This is the outer shell of a hand-opened door on a hospital robot's medicine cabinet. Datum: the hinge axis at half the door's height; x outward, y toward the free edge, in mm.

- The outer face is flush with the cabinet at x 7.5. The next door's edge is at y 320.5, and doors are stacked at a pitch of 392. Gaps: 3.
- Hinge arms, 6 thick, reach in at the top and bottom corners, level with the door's ends and up to 12.5 either side of the axis.
- The door swings 123 degrees past the hinge's leg, whose face is at x -13.5, and a fixed strip at y -14, which is also its stop: the outer face then lies against it.
- It holds two bars, 15 thick and 375 long, and an inner panel whose back is at x -12.5.
- It bears 100 N on its free edge, and daily wiping.
- 400 a year.

A tray folded from one sheet gives a smooth face to wipe and stiff edges without a tool of its own. I laser-cut it from 2 mm 5052-H32, bend all four edges and powder-coat it. The face is 328.5 x 389 mm, which leaves the 3 mm gaps.

Three flanges are 20 mm deep and end level with the inner panel's back. The one at the hinge is only 13.5 mm deep. Its inner corner then turns on a radius of 12.5 mm and clears the hinge's leg at 13.5 mm; at full depth the radius would be 16.7 mm and it would strike. The outer corner stays within 13.3 mm, so it passes the strip at 14 mm.

At the hinge side the sheet stops 7 mm short at top and bottom, which leaves 1 mm beside the 6 mm hinge arms.

At the two free corners the flanges run on until they meet within 0.5 mm. I weld these corners shut, together with the small relief that the bends need where they meet, and grind them flush ahead of the powder coat. Left open, a plain relief of 5 x 5 mm would go right through the face, catch the cloth and hold dirt.

The model, in CadQuery:

```python
"""Door skin."""

import cadquery as cq

DOOR_EDGE = 330
DOOR_H = 389
DOOR_GAP = 3
PIVOT_IN, PIVOT_BACK = 7.5, 11  # hinge axis from the door's face and edge
PIVOT_Y = DOOR_EDGE - PIVOT_BACK
DOOR_T = 2
STILE_T = 15
INNER_T = 3
HINGE_FOOT = 6
STILE_L, STILE_X = DOOR_H - 2 * (HINGE_FOOT + 1), PIVOT_IN - DOOR_T - STILE_T

DOOR_TIP, DOOR_BACK = PIVOT_Y - DOOR_GAP / 2, STILE_X - INNER_T
HINGE_NOTCH = 14


def tray_body(inset=0, past=0):
    """The body within the face and the three deep flanges, less inset; past lengthens it at its open sides."""
    x, y = DOOR_BACK - past, HINGE_NOTCH - past
    return (
        cq.Workplane("XY")
        .box(PIVOT_IN - inset - x, DOOR_TIP - inset - y, DOOR_H - 2 * inset, centered=(False, False, True))
        .translate((x, y, 0))
        .faces(">X")
        .edges("not <Y")
        .fillet(2 * DOOR_T - inset)  # the bends; the hinge side stays square
    )


# the folded hinge edge: inner radius DOOR_T, outer radius 2 * DOOR_T
bend_x, bend_y = PIVOT_IN - 2 * DOOR_T, 2 * DOOR_T - PIVOT_BACK
hinge_fold = (
    cq.Workplane("XY")
    .moveTo(-6, -PIVOT_BACK)
    .lineTo(bend_x, -PIVOT_BACK)
    .tangentArcPoint((PIVOT_IN, bend_y), relative=False)
    .lineTo(PIVOT_IN, HINGE_NOTCH)
    .lineTo(PIVOT_IN - DOOR_T, HINGE_NOTCH)
    .lineTo(PIVOT_IN - DOOR_T, bend_y)
    .tangentArcPoint((bend_x, DOOR_T - PIVOT_BACK), relative=False)
    .lineTo(-6, DOOR_T - PIVOT_BACK)
    .close()
    .extrude(STILE_L / 2, both=True)
)

skin = (
    tray_body()  # its two free corners are welded shut and ground flush
    .cut(tray_body(DOOR_T, 1))
    .union(hinge_fold)
)
result = skin
```
